- Job: clamp a plastic channel's wall when a hand knob is turned, and bite so that the channel cannot slide.
- Datum: the inner face of a fixed brass nut, M5 x 0.8, 5 mm long. "In" is toward the channel.
- Wall: 3.5 mm of rigid plastic, its outer face 6 to 6.5 in. The way there is an 8 mm slot.
- Tip: 8.5 in when tight. A liner at 9.7 in must not be touched.
- Knob: plastic, moulded over the outer end. Its hub's end is 6 outside the datum when tight and 10 when backed off; the screw must stop it there and never come out of the nut.
- Room in the knob: 11 across, up to 8 deep from the hub's end. The mould seals on the shank 0.8 inside that end.
- Loads: 1 N m from the knob, 220 N on the tip.
- Indoors, -25 to +60 °C.
- 160,000 a year.

At 160,000 a year this is a cold-headed part: C10C wire, thread rolled, the point turned, then zinc plated.

Tight, the tip is 8.5 mm inside the nut's face and the hub 6 mm outside it, so 14.5 mm must stand out of the hub. Another 3.5 mm of shank lies inside the hub, which makes 18 mm under the head and gives the mould plain steel to seal on. The head is a hexagon 8 mm across flats and 3.5 mm high, so its flats carry the knob's torque. On an M5 core of 4 mm, 1 N m makes about 80 MPa of shear.

The 45 degree point has a 0.3 mm flat and sinks into the wall. A short chamfer leads from its 3 mm base to the thread.

Once the screw is in its nut, the first thread is pinched to an oval, 5.8 by 3.6 mm. Its outer edge is 4.5 mm from the tip, so it meets the nut when the hub is 10 mm out.

The model, in OpenSCAD:

```openscad
// Screw. Z = 0 is under the head, and the tip points to -Z. When tight, the nut's inner face is at Z = -9.5.

$fn = 96;
eps = 0.01;

THREAD = 5;
SCREW_LENGTH = 18;
// a chamfer leads from the point to the thread
POINT_ANGLE = 45;
POINT_FLAT = 0.3;
POINT_D = 3;
POINT_LENGTH = (POINT_D - POINT_FLAT) / 2 / tan(POINT_ANGLE / 2);
HEAD_FLATS = 8;
HEAD_HEIGHT = 3.5;
// from the tip; the first thread is pinched oval
STAKE_AT = 4.5;
STAKE_LENGTH = 0.8;
STAKE_WIDTH = 5.8;
STAKE_THICK = 3.6;

// The screw before it is staked.
module screw_blank() {
    foot = POINT_LENGTH - SCREW_LENGTH;
    cylinder(h = HEAD_HEIGHT, d = HEAD_FLATS / cos(30), $fn = 6);
    rotate_extrude()
        polygon([
            [0, eps],
            [0, -SCREW_LENGTH],
            [POINT_FLAT / 2, -SCREW_LENGTH],
            [POINT_D / 2, foot],
            [THREAD / 2, foot + (THREAD - POINT_D) / 2],
            [THREAD / 2, eps]
        ]);
}

// Extrudes a 2D shape over the staked length.
module stake() {
    translate([0, 0, STAKE_AT - SCREW_LENGTH - STAKE_LENGTH])
        linear_extrude(STAKE_LENGTH)
            children();
}

module screw() {
    difference() {
        screw_blank();
        // the core stays whole and carries the tip
        stake()
            difference() {
                circle(r = STAKE_WIDTH);
                circle(d = POINT_D);
            }
    }
    stake()
        scale([STAKE_WIDTH / 2, STAKE_THICK / 2])
            circle(r = 1);
}

screw();
```
